This folding leg serves the front left and rear right corners of a tabletop gas grill, so 30,000 a year are needed. From its pivot, an 8 mm bush on the outside of the end wall, the floor's underside is 10 mm down, flat to 20 mm outboard where it bends upwards, and the table is 64 mm down; in use the leg splays 30 degrees away from the grill's middle and carries up to 90 N, and it must neither give way nor need a lock. For carrying it swings 120 degrees to lie under the floor, where a leg pivoted 176 mm away folds towards it and the space within 30 mm of the wall is free. The bush leaves 2.2 mm beside the wall for the leg and a 0.5 mm spring washer, and the grill is used outdoors.

If the grill's own weight presses the leg against a stop, no lock is needed. The leg is an angle: a 23 mm web swings outside the wall, and a 26 mm flange turns in beneath the floor. Open, the flange's top edge meets the floor 19 mm outboard of the pivot. The foot's outer edge is 48.5 mm outboard, so 90 N there presses the stop with 90 x 48.5 / 19 = 230 N.

Folded, the same flange lies flat against the floor and sets the other end of the travel. The leg reaches 80 mm from its pivot, less than half of 176, so the two legs don't meet.

It is 1.5 mm 304 stainless, which leaves 0.7 mm for the spring washer to press in. The pivot hole is 8.2 mm, and the foot is cut to lie level on the table at 30 degrees. Stamping and bending in a progressive die suits 30,000 a year.

The part in FreeCAD (millimetres):

```python
"""Leg left."""

from math import cos, radians, sin
import FreeCAD as App
import Part
from FreeCAD import Vector

RELIEF = 0.5  # straight metal that sets a bend free of its neighbours
FLOOR_Z = 54
PIVOT_HOLE = 8.2
LEG_T = 1.5
LEG_W = 23
LEG_FLANGE = 26
SPLAY = 30
LEG_Z = 10


def make_leg_right():
    """Front right and rear left leg, about its pivot; it hangs along -y."""
    root = 2 * LEG_T + RELIEF
    edge = LEG_W / 2 - root

    def level(x, drop):  # where a level plane below the pivot cuts the splayed leg
        return (x * sin(radians(SPLAY)) - drop) / cos(radians(SPLAY))

    top, foot = level(-LEG_W / 2, LEG_Z), level(-edge, LEG_Z + FLOOR_Z)  # the flange's top is the stop under the floor
    toe = foot - level(LEG_T - LEG_W / 2, LEG_Z + FLOOR_Z)

    corner = Vector(LEG_W / 2, level(LEG_W / 2, LEG_Z + FLOOR_Z), 0)
    outline = Part.makePolygon([
        Vector(-edge, 0, 0),
        Vector(-edge, foot, 0),
        corner,
        Vector(LEG_W / 2, 0, 0),
        Vector(-edge, 0, 0),
    ])
    web = Part.Face(outline).extrude(Vector(0, 0, LEG_T))
    middle = corner + Vector(0, 0, LEG_T / 2)
    web = web.makeFillet(LEG_T, [e for e in web.Edges if e.CenterOfMass.distanceToPoint(middle) < 0.001])
    web = web.fuse(Part.makeCylinder(LEG_W / 2, LEG_T))
    web = web.cut(Part.makeCylinder(PIVOT_HOLE / 2, LEG_T))

    center = Vector(-edge - RELIEF, top - toe, -LEG_T)

    def at(x, z):  # a point of the bend's profile, from the centre of its arcs
        return center + Vector(x, 0, z)

    r_out, r_in = 2 * LEG_T, LEG_T
    c45 = cos(radians(45))
    profile = Part.Wire([
        Part.LineSegment(at(-r_out, -RELIEF), at(-r_out, 0)).toShape(),
        Part.Arc(at(-r_out, 0), at(-r_out * c45, r_out * c45), at(0, r_out)).toShape(),
        Part.LineSegment(at(0, r_out), at(RELIEF, r_out)).toShape(),
        Part.LineSegment(at(RELIEF, r_out), at(RELIEF, r_in)).toShape(),
        Part.LineSegment(at(RELIEF, r_in), at(0, r_in)).toShape(),
        Part.Arc(at(0, r_in), at(-r_in * c45, r_in * c45), at(-r_in, 0)).toShape(),
        Part.LineSegment(at(-r_in, 0), at(-r_in, -RELIEF)).toShape(),
        Part.LineSegment(at(-r_in, -RELIEF), at(-r_out, -RELIEF)).toShape(),
    ])
    bend = Part.Face(profile).extrude(Vector(0, -(top - toe - foot), 0))

    flange = Part.makeBox(
        LEG_T, top - foot + toe, LEG_FLANGE - root,
        Vector(-LEG_W / 2, foot - toe, LEG_T - LEG_FLANGE),
    )
    flange = flange.makeFillet(LEG_T, [
        e for e in flange.Edges
        if e.BoundBox.ZMax < LEG_T - LEG_FLANGE + 0.001 and e.BoundBox.YLength < 0.001
    ])
    return web.multiFuse([bend, flange]).removeSplitter()


result = make_leg_right().mirror(Vector(0, 0, 0), Vector(1, 0, 0))
Part.show(result)
```
